This part holds the springs that press an air-bearing pad on to its track, and is adjusted once the machine stands. Seen from the pad's centre of tilt, a 12 mm aluminium wall, which may have a hole of up to 25 mm, reaches from 3.75 to 15.75; on the axis is a plunger with a 16.4 mm collar between 6 and 10.05, an 8 mm stem to 25, and a 12 mm circlip whose near face is at 22.8 and should end 0.3 clear of this part. Six disc springs, 16 mm outside, push back from the collar with 300 N at 4.95 mm height; the only access is from behind, in places through a 20 mm hole, and 1400 are needed a year.

Adjustment from behind calls for a cup that screws through the wall. It is turned from 42CrMo4 with an M22 x 1.5 thread outside, 18 mm long from 4.5 to 22.5.

The bore is 16.5 mm, which guides the plunger's collar with 0.1 of play. Its floor lies at 15, just 4.95 behind the collar. The floor is 7.5 thick, and its 8.1 mm hole gives the stem a long second guide, so the plunger can't tip.

The cup's end at 22.5 leaves the required 0.3 mm to the circlip. One turn moves the cup 1.5 mm, so that gap is a fifth of a turn after the circlip lifts off.

The stem stands in the way of an ordinary screwdriver. The slot, 1.6 wide and 2 deep, therefore crosses the whole end, and a forked driver reaches it on both sides of the circlip, even through the 20 mm hole.

CAD program (build123d, mm):

```python
"""Spring cup."""

import math
from build123d import *

CUP_D = 22
CUP_BORE = 16.5
CUP_Z = (4.5, 15, 22.5)
STEM_D = 8
DRIVER_SLOT = 1.6
SLOT_DEPTH = 2
RIGHT, BACK, UP = Vector(1, 0, 0), Vector(0, 1, 0), Vector(0, 0, 1)
CUT = Mode.SUBTRACT


def at(origin, z=UP, x=None):
    """A place: origin, and the ways in which the piece's z and x point."""
    z = Vector(z)
    return Plane(Vector(origin), x_dir=Vector(x) if x is not None else (RIGHT if abs(z.X) < 0.5 else BACK), z_dir=z).location


def outline(points):
    """A sketch through corners (u, v) or (u, v, radius)."""
    corners, ends = [Vector(*p[:2]) for p in points], []
    for k, corner in enumerate(corners):
        radius = points[k][2] if len(points[k]) > 2 else 0
        before, after = (corners[k - 1] - corner).normalized(), (corners[(k + 1) % len(corners)] - corner).normalized()
        half = math.radians(before.get_angle(after)) / 2
        middle = corner + (before + after).normalized() * (radius / math.sin(half) - radius) if radius else None
        ends.append((corner + before * (radius / math.tan(half)), middle, corner + after * (radius / math.tan(half))))
    with BuildSketch() as sketch:
        with BuildLine():
            for k, (start, middle, end) in enumerate(ends):
                if (ends[k - 1][2] - start).length > 1e-6:
                    Line(ends[k - 1][2], start)
                if middle is not None:
                    ThreePointArc(start, middle, end)
        make_face()
    return sketch.face()


def span(size, middle=0):
    return (middle - size / 2, middle + size / 2)


def block(x, y, z, mode=Mode.ADD):
    with Locations((sum(x) / 2, sum(y) / 2, sum(z) / 2)):
        Box(abs(x[1] - x[0]), abs(y[1] - y[0]), abs(z[1] - z[0]), mode=mode)


def rod(d, start, way, length, mode=Mode.ADD):
    with Locations(at(start, way)):
        Cylinder(d / 2, length, align=(Align.CENTER, Align.CENTER, Align.MIN), mode=mode)


def turned(profile, start=(0, 0, 0), way=UP, mode=Mode.ADD):
    """Revolves corners (radius, z) about the line from start along way."""
    revolve(at(start, way) * (Plane.XZ * outline(profile)), Axis(start, way), mode=mode)


r, (mouth, floor, end) = CUP_D / 2, CUP_Z
with BuildPart() as cup:
    turned([(CUP_BORE / 2, mouth), (r - 1, mouth), (r, mouth + 1), (r, end - 1), (r - 1, end), (0, end), (0, floor), (CUP_BORE / 2, floor)])  # M22 x 1.5
    rod(STEM_D + 0.1, (0, 0, floor), UP, end - floor, CUT)
    block(span(CUP_D + 2), span(DRIVER_SLOT), (end - SLOT_DEPTH, end), CUT)  # for a forked driver

result = cup.part
```
